- Drives a toothed belt from a small servo that tilts a robot's head.
- Datum: the servo's face, on its output axis.
- Output: 25-tooth spline, 5.9 mm over the tips and 5.3 at the roots, ending at 7.5 mm, with an M3 thread in its end. A boss 12 mm across stands 1.5 mm high round it.
- Belt: GT2, 2 mm pitch, 6 mm wide, centred at 5.35 mm. The far pulley has 50 teeth and guides the belt on both sides.
- The head should turn at half the servo's speed.
- A metal wall begins at 9.5 mm, with an 8 mm wide opening on the axis.
- Torque: limited to 0.4 N m, 1.5 N m if the servo stalls.
- 3,000 a year, no lubrication.

Half speed against 50 teeth means 25 teeth here, about 15.4 mm across. I mould it in acetal, which runs dry and takes the spline and the belt grooves in one shot.

The toothed face runs from 2.1 to 9.1 mm. That clears the servo's boss by 0.6 mm and the wall by 0.4, and covers the belt. It has no flanges, because the far pulley already guides the belt; this one then leaves the mould in a straight pull.

The spline is engaged over 5.4 mm. At 1.5 N m each of its 25 teeth carries about 21 N, some 13 MPa. A 1.6 mm web over the shaft's end takes an M3 screw, reached through the wall's opening. Six small cored holes thin the wall to about 1.1 mm on either side of each. Between them it is still over 3 mm thick and can sink, so the first mouldings' grooves must be measured for roundness.

CAD program (CadQuery, mm):

```python
"""Servo pulley."""

from math import cos, degrees, pi, radians, sin, tan
import cadquery as cq

DRAFT = 1  # degrees in the six cored holes
CLEAR = 3.4
SHAFT_D = 5.9
SHAFT_ROOT = 5.3
SHAFT_TEETH = 25
SHAFT_L = 7.5
BELT_PITCH = 2
BELT_LAND = 0.25
SMALL_TEETH = 25
GROOVE_W = 1.44
GROOVE_DEPTH = 0.78
SMALL_FROM = 2.1
SMALL_TO = 9.1


def polar(r, angle, x=0, y=0):
    return x + r * cos(radians(angle)), y + r * sin(radians(angle))


def slope(angle):
    return tan(radians(angle))


def pulley_body(teeth, start, end):
    """GT2 grooves, the first on +x."""
    r = teeth * BELT_PITCH / (2 * pi) - BELT_LAND
    half, step = degrees(GROOVE_W / 2 / r), 360 / teeth
    profile = cq.Workplane("XY", origin=(0, 0, start)).moveTo(*polar(r, -half))
    for k in range(teeth):
        at = k * step
        profile = profile.threePointArc(polar(r - GROOVE_DEPTH, at), polar(r, at + half))
        profile = profile.threePointArc(polar(r, at + step / 2), polar(r, at + step - half))
    return profile.close().extrude(end - start)


def shaft(play=0):
    """The servo's spline."""
    points = [polar((SHAFT_ROOT if k % 2 else SHAFT_D) / 2 + play, 180 * k / SHAFT_TEETH) for k in range(2 * SHAFT_TEETH)]
    return cq.Workplane("XY").polyline(points).close().extrude(SHAFT_L)


core_depth = SHAFT_L - SMALL_FROM
cores = (
    cq.Workplane("XY", origin=(0, 0, SMALL_FROM))
    .pushPoints([polar(4.9, 30 + 60 * k) for k in range(6)])
    .circle(1.6 / 2 + core_depth * slope(DRAFT))
    .extrude(core_depth, taper=DRAFT)
)

pulley = (
    pulley_body(SMALL_TEETH, SMALL_FROM, SMALL_TO)
    .cut(shaft(0.02))
    .cut(cq.Workplane("XY").circle(CLEAR / 2).extrude(SMALL_TO))
    .cut(cores)  # cored to thin the wall
)

result = pulley
```
